- Hard stop for the lift carriage of a warehouse robot; it catches the carriage if the control runs past the raised position.
- It stands on a flat steel base, 12 thick. Datum: the base's top, the lift's middle plane and the wheel axle.
- In the raised position the rear face of the carriage's steel cross plate is 75 ahead of the axle. Contact is wanted about 3 mm later. The plate's lower edge is 16 above the base.
- Two blocks share the drive's 25 kN current limit, 12.5 kN each, pushing rearward.
- Free floor for each: 35 to 73 from the middle plane, and from 25 ahead of the axle forward. Within 50 of the middle plane, an opening in the base begins 70 ahead.
- The stop position must survive removal and refitting.
- 600 a year.

The contact face must reach well above the cross plate's lower edge. At 25 high the block overlaps it by 9 mm. With the corners rounded by 2, 20 of its 24 mm width bears: 12.5 kN/(20 · 9) = 69 MPa, so S235 is enough.

The push tries to tip the block backward. Its 44 mm length gives two M8 screws, 28 apart, a good lever: about 26 kN of clamping each, at 8 and 36 mm from the rear edge, against 12.5 kN only 20.5 above the base. Friction under the screws holds some 8 kN, and an 8 mm dowel between them takes the rest and brings the block back to its place. The front screw's head ends 1.5 mm behind the contact face.

A plain profile from 25 mm plate is laser cut, drilled in a jig and zinc plated. The dowel hole is reamed last: 8 µm of zinc on its wall would narrow it by 0.016 mm, more than the whole tolerance of an H7 hole.

The part in CadQuery (millimetres):

```python
"""Stop block. The origin is under its middle, on the base, 50 ahead of the axle and 50 from the lift's middle plane; y points forward."""

import cadquery as cq


def pair(dx, y=0):
    """Two points dx apart, right then left."""
    return [(dx / 2, y), (-dx / 2, y)]


def turned(points):
    """A pattern turned by a quarter."""
    return [(-y, x) for x, y in points]


CLEAR = {3: 3.4, 4: 4.5, 5: 5.5, 6: 6.6, 8: 9, 10: 11}  # ISO 273 medium
DOWEL_D = 8
STOP_W, STOP_L, STOP_H, STOP_HOLES = 24, 44, 25, turned(pair(28))  # the front end meets the cross plate

block = (
    cq.Workplane("XY")
    .rect(STOP_W, STOP_L)
    .extrude(STOP_H)
    .edges("|Z")
    .fillet(2)
)
bolt_holes = cq.Workplane("XY").pushPoints(STOP_HOLES).circle(CLEAR[8] / 2).extrude(STOP_H)
dowel_hole = cq.Workplane("XY").circle(DOWEL_D / 2).extrude(STOP_H)

result = block.cut(bolt_holes).cut(dowel_hole)
```
